This is the front half of a wind-up robot's head and torso. Heights are from the floor, depths forward of the seam.

It enters the rear half's mouth: torso 62.1 mm wide from 61.05 to 133.55 high, but 63.1 inside its own belt from 85.1 to 92.1, with ramps 1.2 high above and below, head 40.9 wide up to 177.15, stopping 0.3 behind the seam, where the walls step in. At heights 143.5 and 162.5 the rear half has openings of 1.7 × 3.4 in both sides of the head, starting 0.3 behind the seam, under a 0.25 headband. Its inner face is 21.0 from the middle, and its slots, 0.6 × 3.4, are centred 0.55 behind the seam. At 76 and 104 the rear half's 3 mm tabs lie outside your torso walls, reach 5.3 forward while straight, and hook inward from 3.2 forward.

A 2.6 square rod crosses on the seam at 120.5. A 0.3 mm film, 36 square and slotted 1.2 × 4.4 at 12.35 from its centre on each side, shows sparks at height 94. The motor, 23 wide and reaching 16 forward, enters from below. The leg's 3 mm tabs rise 12.5 either side, 19.7 forward.

Lifting load 2.2 N; dry rooms; 50,000 a year.

A closed, rounded half with many openings, at 50,000 a year, is a drawn and pierced piece. I take 0.25 mm tinplate, which is ample for 2.2 N.

The torso is 62.0 mm wide and the head 40.8, so the rim enters the rear half with 0.05 mm a side. The walls turn into the chest over 10 mm of depth, with 10.7 mm shoulder corners. A belt stands 0.5 mm proud and stops either side of the window.

The window is 24.8 mm square. Four lugs of its own metal pass through the film's slots and fold outward behind it, so the film needs no frame. Four tabs on the head's rim go out through the rear half's openings and fold forward over the headband.

The torso has openings of 2.4 × 3.4 mm for the other half's tabs, long enough to push these in from outside. Notches 2.7 mm high in the rim seat the rod, and the floor is cut 24 mm wide and 17 mm forward for the motor.

The model, in CadQuery:

```python
"""Front shell. The origin is on the floor, in the middle of the seam; forward is -y."""

from math import cos, radians, sin, sqrt, tan
import cadquery as cq

TIN = 0.25
TIN_BEND = 0.2
LAP = 0.3  # a front half lies this far inside its rear half
TAB_W, TAB_PLAY = 3, 0.4
SLOT_L, SLOT_W = TAB_W + TAB_PLAY, 0.6
SLIP = 0.05  # play of a piece that is slipped on and doesn't turn
TORSO_W, TORSO_D = 62.6, 42.6
WAIST_Z, NECK_Z = 60.8, 133.8
SHOULDER_R, WAIST_R = 11, 6
CHEST_ROUND = 10  # depth over which the walls turn into the chest
CHEST_SIDE, CHEST_TOP, CHEST_BOTTOM = 12, 11, 5  # and how far they draw in
HEAD_W, HEAD_D, CROWN_Z = 41.4, 34.4, 177.4
CROWN_R, TEMPLE_R, NECK_R = 40, 9, 1.2
FACE_ROUND, FACE_SIDE, FACE_TOP = 11, 6, 9  # as for the chest
FRONT_RIM = 0.3
FLARE = 0.3
BELT_Z, BELT_H, BELT_PROUD, BELT_RAMP, BELT_ROOT = 88.6, 9.4, 0.5, 1.2, -0.1
BELT_STEPS = [(-BELT_H / 2, BELT_ROOT), (BELT_RAMP - BELT_H / 2, BELT_PROUD), (BELT_H / 2 - BELT_RAMP, BELT_PROUD), (BELT_H / 2, BELT_ROOT)]
BELT_GAP, BELT_END_SLOPE = 32, 27.5  # the belt runs out either side of the window
WINDOW, WINDOW_Z, WINDOW_R = 24.8, 93.6, 1
LUG_W, LUG_IN, LUG_FOLD = 4, 0.4, 2.4
PANE_T = 0.3
HEAD_TAB_Z = (143.5, 162.5)
SEAM_TAB_Y, SEAM_FOLD = FRONT_RIM + TIN, 1.6
TUCK_Z = (76, 104)
TUCK_Y = 3.5
TUCK_EDGE, TUCK_OPENING = TUCK_Y - TIN - SLIP, 2.4  # the opening for a tab of the rear half reaches past the straight tab's tip
HATCH_W, HATCH_D = 24, 34  # the motor's way into the torso
BAND_X = HEAD_W / 2 + FLARE  # the headband's inner face, on the rear half's flared lip
SHOULDER_Z = 120.5
SQUARE, SQUARE_CORNER = 2.6, 0.4  # of the shoulder rod
HIP_D = 39.6
HIP_R = 7
HIP_TAB_X = 12.5
HIP_WALL_Y = TIN / 2 - HIP_D / 2
TURNS = range(0, 91, 15)  # sections of a drawn edge


def tab(path, width, t=TIN, radius=TIN / 2):
    """A tab, folded along its path in square bends to one side; radius is the inside radius."""
    points = [cq.Vector(*p) for p in path]
    runs = [(b - a).normalized() for a, b in zip(points, points[1:])]
    normals = [cq.Vector(-run.y, run.x, 0) for run in runs]
    if runs[0].cross(runs[1]).z < 0:
        normals = [n * -1 for n in normals]
    aside = [normals[0], *(a + b for a, b in zip(normals, normals[1:])), normals[-1]]
    inner = [p + a * (t / 2) for p, a in zip(points, aside)]
    outer = [p - a * (t / 2) for p, a in zip(points, aside)]
    lug = (
        cq.Workplane("XY")
        .polyline([(p.x, p.y) for p in inner + outer[::-1]])
        .close()
        .extrude(width / 2, both=True)
    )
    for corners, r in ((inner[1:-1], radius), (outer[1:-1], radius + t)):
        lug = (
            lug.edges("|Z")
            .filter(lambda e: any((e.Center() - p).Length < 1e-4 for p in corners))
            .fillet(r)
        )
    return lug


def front_plane(y):
    """Workplane in x and z at a depth y, facing forward."""
    return cq.Workplane("XZ", origin=(0, y, 0))


def loft(outlines, ruled=False):
    """Solid through a row of outlines."""
    return cq.Workplane("XY").newObject([o.val() for o in outlines]).toPending().loft(ruled=ruled)


def head_outline(inset, y, bottom, wall=0, turn=0):
    """Straight cheeks, round temples and an arched crown, where the walls have turned by an angle toward the face."""
    drawn_in = 1 - cos(radians(turn))
    side, top = (inset + wall + (size - wall) * drawn_in for size in (FACE_SIDE, FACE_TOP))
    half, crown_r, temple_r = HEAD_W / 2 - side, CROWN_R - side, TEMPLE_R - side
    crown_z = CROWN_Z - top - crown_r
    temple_x = half - temple_r
    rise = sqrt((crown_r - temple_r) ** 2 - temple_x**2)
    temple_z = crown_z + rise
    # where temple and crown meet
    reach = crown_r / (crown_r - temple_r)
    meet_x, meet_z = temple_x * reach, crown_z + rise * reach
    return (
        front_plane(y - (FACE_ROUND - wall) * sin(radians(turn)))
        .moveTo(-half, bottom)
        .lineTo(half, bottom)
        .lineTo(half, temple_z)
        .tangentArcPoint((meet_x, meet_z), relative=False)
        .tangentArcPoint((-meet_x, meet_z), relative=False)
        .tangentArcPoint((-half, temple_z), relative=False)
        .close()
    )


def torso_outline(inset, wall, turn):
    """Section of the torso where its walls have turned by an angle toward the chest."""
    drawn_in = 1 - cos(radians(turn))
    side, top, bottom = (inset + wall + (size - wall) * drawn_in for size in (CHEST_SIDE, CHEST_TOP, CHEST_BOTTOM))
    half, low, high = TORSO_W / 2 - side, WAIST_Z + bottom, NECK_Z - top
    shoulder, waist = ((radius - inset - wall) * (1 - drawn_in) + 2 * drawn_in for radius in (SHOULDER_R, WAIST_R))
    return (
        front_plane(CHEST_ROUND - TORSO_D / 2 - (CHEST_ROUND - wall) * sin(radians(turn)))
        .moveTo(waist - half, low)
        .lineTo(half - waist, low)
        .tangentArcPoint((half, low + waist), relative=False)
        .lineTo(half, high - shoulder)
        .tangentArcPoint((half - shoulder, high), relative=False)
        .lineTo(shoulder - half, high)
        .tangentArcPoint((-half, high - shoulder), relative=False)
        .lineTo(-half, low + waist)
        .tangentArcPoint((waist - half, low), relative=False)
        .close()
    )


def belt_outline(z, inset, wall, proud, rim):
    """Plan of the belt at a height, standing proud of the torso."""
    half, corner_y = TORSO_W / 2 - inset - CHEST_SIDE, CHEST_ROUND - TORSO_D / 2
    side, depth = CHEST_SIDE - wall + proud, CHEST_ROUND - wall + proud
    return (
        cq.Workplane("XY", origin=(0, 0, z))
        .moveTo(-half - side, rim)
        .lineTo(-half - side, corner_y)
        .ellipseArc(side, depth, 180, 270)
        .lineTo(half, corner_y - depth)
        .ellipseArc(side, depth, 270, 360)
        .lineTo(half + side, rim)
        .close()
    )


def shell_form(inset, wall, rim):
    """Half of head and torso as a solid, facing forward; with a wall, the room inside it."""
    cheek_y, root_z = FACE_ROUND - HEAD_D / 2, NECK_Z - CHEST_TOP
    head = loft([head_outline(inset, cheek_y, root_z, wall, turn) for turn in TURNS]).union(
        head_outline(inset, cheek_y, root_z, wall).extrude(cheek_y - rim)
    )

    gap_h = 3 * BELT_PROUD
    gap_top = BELT_GAP / 2 - gap_h / tan(radians(BELT_END_SLOPE))
    gap = (
        cq.Workplane("XY", origin=(0, wall - TORSO_D / 2 - 2 * BELT_PROUD, BELT_Z))
        .polyline([(-BELT_GAP / 2, 0), (BELT_GAP / 2, 0), (gap_top, gap_h), (-gap_top, gap_h)])
        .close()
        .extrude(BELT_H, both=True)
    )
    belt = loft([belt_outline(BELT_Z + z, inset, wall, proud, rim) for z, proud in BELT_STEPS], ruled=True).cut(gap)

    torso = loft([torso_outline(inset, wall, turn) for turn in TURNS]).union(
        torso_outline(inset, wall, 0).extrude(CHEST_ROUND - TORSO_D / 2 - rim)
    )

    # The neck is where head and torso meet, away from the edges of either
    edges = torso.edges().vals() + head.edges().vals()

    def at_neck(edge):
        middle = cq.Vertex.makeVertex(*edge.positionAt(0.5).toTuple())
        return all(middle.distance(e) > 1e-3 for e in edges)

    return torso.union(head).edges().filter(at_neck).fillet(NECK_R + inset + wall).union(belt)


def hatch_outline():
    """The motor's hatch; two hooked slots lead from it to the leg's tabs"""
    hook_x = HIP_TAB_X - SLOT_L / 2 - SLOT_W / 2
    hook_y = HIP_WALL_Y - SLOT_W / 2 + HIP_R / 2
    return (
        cq.Sketch()
        .rect(HATCH_W, HATCH_D)
        .push([(side * HIP_TAB_X, HIP_WALL_Y) for side in (-1, 1)])
        .rect(SLOT_L, SLOT_W)
        .push([(side * hook_x, hook_y) for side in (-1, 1)])
        .rect(SLOT_W, HIP_R)
        .reset()
        .clean()
    )


def rod_notch():
    """A square seat for the shoulder rod, open toward the rim, which keeps it from turning"""
    size = SQUARE + 2 * SLIP
    return (
        cq.Workplane("YZ", origin=(0, size / 2, SHOULDER_Z))
        .rect(2 * size, size)
        .extrude(TORSO_W, both=True)
        .edges("|X")
        .fillet(SQUARE_CORNER)
    )


def shell(form, room, rim):
    """The drawn half, trimmed at its rim, open below for the motor and notched for the shoulder rod."""
    beyond_rim = front_plane(rim).rect(2 * TORSO_W, 3 * CROWN_Z).extrude(-5)
    hatch = cq.Workplane("XY", origin=(0, 0, WAIST_Z - 1)).placeSketch(hatch_outline()).extrude(CHEST_BOTTOM + 1)
    return form.cut(room).cut(beyond_rim).cut(hatch).cut(rod_notch())


LUG_PATH = [(WINDOW / 2, 0), (WINDOW / 2 - LUG_IN, 0), (WINDOW / 2 - LUG_IN, TIN + PANE_T), (WINDOW / 2 - LUG_IN + LUG_FOLD, TIN + PANE_T)]
TUCK_OPENINGS = [(-TUCK_EDGE - TUCK_OPENING / 2, z) for z in TUCK_Z]


def seam_tab_path(side):
    """A tab of the head's front passes straight through the rear shell's step, and is folded forward over lip and headband from outside."""
    root, fold = side * (HEAD_W / 2 - LAP - TIN / 2), side * (BAND_X + 1.5 * TIN)
    return [(root, 0), (root, SEAM_TAB_Y), (fold, SEAM_TAB_Y), (fold, SEAM_TAB_Y - SEAM_FOLD)]


window = (
    cq.Workplane("XZ", origin=(0, -TORSO_D / 2, WINDOW_Z))
    .rect(WINDOW, WINDOW)
    .extrude(1, both=True)
    .edges("|Y")
    .fillet(WINDOW_R)
)
tuck_openings = (
    cq.Workplane("YZ")
    .pushPoints(TUCK_OPENINGS)
    .rect(TUCK_OPENING, SLOT_L)
    .extrude(TORSO_W, both=True)
    .edges("|X")
    .fillet(TIN_BEND)
)

front = (
    shell(shell_form(LAP, 0, FRONT_RIM + 1), shell_form(LAP, TIN, FRONT_RIM + 2), FRONT_RIM)
    .cut(window)
    .cut(tuck_openings)
)

# Four lugs fold back through the pane
lug = tab(LUG_PATH, LUG_W, radius=TIN / 3)
for turn in range(0, 360, 90):
    front = front.union(lug.rotate((0, 0, 0), (0, 1, 0), turn).translate((0, TIN / 2 - TORSO_D / 2, WINDOW_Z)))
for z in HEAD_TAB_Z:
    for side in (-1, 1):
        front = front.union(tab(seam_tab_path(side), TAB_W).translate((0, 0, z)))

result = front
```
